- Holds the cable harness clear of a robot's elbow, where it arrives in a free loop from the lower arm.
- Datum: the midpoint between two M8 threads, 40 mm apart in a horizontal line, on a flat, unmachined pad at the side of the cast elbow casing. The threads are 10 mm deep.
- The harness, 28 mm thick, is held in a standard block clamp, 71 × 30 mm, with two M6 screws 52 mm apart, one above the other.
- The clamp's seat faces forward, 44 mm ahead of the datum. Its centre is 138 mm out from the pad, level with the datum. The harness runs square to the pad there.
- Allow 100 N in any direction at the clamp as the arm jerks.
- The clamp is opened for cable repairs with the bracket in place.
- Rinse water; 2,000 a year.

One bend joins the two faces that are needed: one flat on the pad, one standing out from it and looking forward. So the bracket is a single strip of S235, 4 mm thick and 96 mm wide, laser cut and bent once with a 4 mm inside radius.

The foot is 70 mm long and has two 9 mm holes for the M8 screws. The outer leg is 150 mm long, with the clamp's two 6.6 mm holes 130 mm along it. That puts the clamp 138 mm from the pad.

The worst pull is square to the leg: 100 N × 130 mm over 96 × 4² / 6 = 256 mm³ is 51 MPa, and the leg gives by about 0.7 mm. That is stiff enough without a rib or a second bend.

The width leaves the 71 mm clamp fully supported. The M6 holes are plain, for nuts behind, since 4 mm of sheet holds little thread for a clamp that is opened often. The bracket is painted after bending.

The part in OpenSCAD (millimetres):

```openscad
// Elbow bracket. The origin is the middle of the foot's rear edge, on the pad; x looks forward and z out from the pad. The brief's datum is at x = 34.

$fn = 96;
eps = 0.5;

CLEAR_M8 = 9;
CLEAR_M6 = 6.6;
CLAMP_CENTRES = 52;  // DIN 3015-1 block clamp, group 5: screw centres
CLAMP_SCREWS = [[0, -CLAMP_CENTRES / 2], [0, CLAMP_CENTRES / 2]];  // the cable runs along x
BRACKET_SCREWS = [[-20, 0], [20, 0]];

// A strip that starts along +x on z = 0, bent with an inside radius of one thickness
t = 4;
width = 96;
legs = [70, 150];
datum = 34;         // middle of the bracket screws, along the foot
clamp_along = 130;  // clamp screws, along the upright leg

bend_centre = [legs[0], 2 * t];

function arc(centre, r, from, to, steps = $fn / 4) =
    [for (i = [0:steps])
        let (a = from + (to - from) * i / steps)
        centre + r * [cos(a), sin(a)]];

// The strip's side view: x forward, y up.
module strip_profile() {
    top = bend_centre.y + legs[1];
    polygon(concat(
        [[0, 0]],
        arc(bend_centre, 2 * t, -90, 0),
        [[bend_centre.x + 2 * t, top], [bend_centre.x + t, top]],
        arc(bend_centre, t, 0, -90),
        [[0, t]]
    ));
}

module elbow_bracket() {
    difference() {
        rotate([90, 0, 0])
            linear_extrude(width, center = true)
                strip_profile();

        for (p = BRACKET_SCREWS)
            translate([datum + p.x, p.y, -eps])
                cylinder(d = CLEAR_M8, h = t + 2 * eps);

        for (p = CLAMP_SCREWS)
            translate([bend_centre.x + t - eps, p.y, bend_centre.y + clamp_along + p.x])
                rotate([0, 90, 0])
                    cylinder(d = CLEAR_M6, h = t + 2 * eps);
    }
}

elbow_bracket();
```
